Background: the front brushes of a pool cleaner are built up from rings on a plastic tube. This one is the outermost ring on each of the two brushes.

Requirements
- Sits on a smooth 40 mm tube, without glue or keys, and can be replaced.
- Fills the last 25 mm of the tube, between the next ring and an end flange of 46 mm diameter.
- The tube's axis runs 38 mm above the pool floor. The brush should press on the floor by about 1 mm.
- Nothing may reach beyond a radius of 41 mm, where the front frame begins.
- Turns at 110 rpm in both directions and passes 0.1 N m to the floor.
- Must not scratch tiles or liner; chlorinated water.
- One design for the left and right brush, 60,000 a year.

With no glue and no key, grip has to come from stretch. The bore is 36.8 mm at mid-length and 37.0 mm toward its ends, and goes onto a 40 mm tube, a stretch of 8 to 9%. Taking 0.1 MPa of pressure on 2,800 mm² and friction of 0.4, it holds 0.1 × 2,800 × 0.4 × 20 mm = 2.2 N m, far above the 0.1 N m asked. A chamfer at each end of the bore helps it on.

Stretching pushes the 4.4 mm hub outward by 1.3 mm. The fins are therefore moulded to a radius of 38 mm at mid-length and 37.9 mm at their ends, and reach 39.1 to 39.3 mm when fitted: just over 1 mm into the floor, and clear of the frame.

Twelve fins taper from about 2.5 mm at the root to 1.4 mm at the tip, so the bending spreads over most of their length instead of gathering at the root. They run straight along the axis, which makes the ring fit either brush. TPE is soft enough for a liner, and is injection moulded in one shot. But it clings, and straight walls would drag along all 25 mm as the mould opens along the axis. Fins, hub and bore therefore have a draft of 0.5° from a parting at mid-length, which takes 0.1 mm off each side of a fin at its ends. The core of the bore parts there too.

The model, in CadQuery:

```python
"""Brush end ring, as moulded. The tube's axis is z here, and one end of the ring lies at z = 0; BRUSH_Z is the height of that axis over the pool floor."""

import math
import cadquery as cq

BRUSH_Z = 38
BRUSH_R = BRUSH_Z
RING_STRETCH = 1.6
BRUSH_FROM, BRUSH_TO, RINGS = 14, 139, 5
RING_LONG = (BRUSH_TO - BRUSH_FROM) / RINGS
FINS = 12
TUBE_D = 40
DRAFT = 0.5  # degrees, both ways from the mould's parting at mid-length
LEAN = RING_LONG / 2 * math.tan(math.radians(DRAFT))  # what the draft takes off each side at the ends


def blade(tip, inset=0):
    """The corners of a fin's section, with every side moved inward by inset."""
    root, end = TUBE_D / 2 + 1, tip - 0.02
    slope = math.atan2(1.3 - 0.7, end - root)
    near = 1.3 - inset * math.tan(slope) - inset / math.cos(slope)
    far = 0.7 + inset * math.tan(slope) - inset / math.cos(slope)
    return [(root + inset, -near), (end - inset, -far), (end - inset, far), (root + inset, near)]


def fin(tip, long):
    return (
        cq.Workplane("XY", origin=(0, 0, 0.5))
        .polyline(blade(tip, LEAN)).close()
        .workplane(offset=long / 2 - 0.5)
        .polyline(blade(tip)).close()
        .workplane(offset=long / 2 - 0.5)
        .polyline(blade(tip, LEAN)).close()
        .loft(ruled=True, combine=False)
    )


tip = BRUSH_R
long = RING_LONG

bore, hub = TUBE_D / 2 - RING_STRETCH, TUBE_D / 2 + 2.8
ring = (
    cq.Workplane("XZ")
    .polyline([(bore + 1, 0), (hub - LEAN, 0), (hub, long / 2), (hub - LEAN, long), (bore + 1, long), (bore + LEAN, long - 1.5), (bore, long / 2), (bore + LEAN, 1.5)])
    .close()
    .revolve(360, (0, 0, 0), (0, 1, 0))
)
one_fin = fin(tip, long)
for k in range(FINS):
    ring = ring.union(one_fin.rotate((0, 0, 0), (0, 0, 1), 360 * k / FINS))

result = ring
```
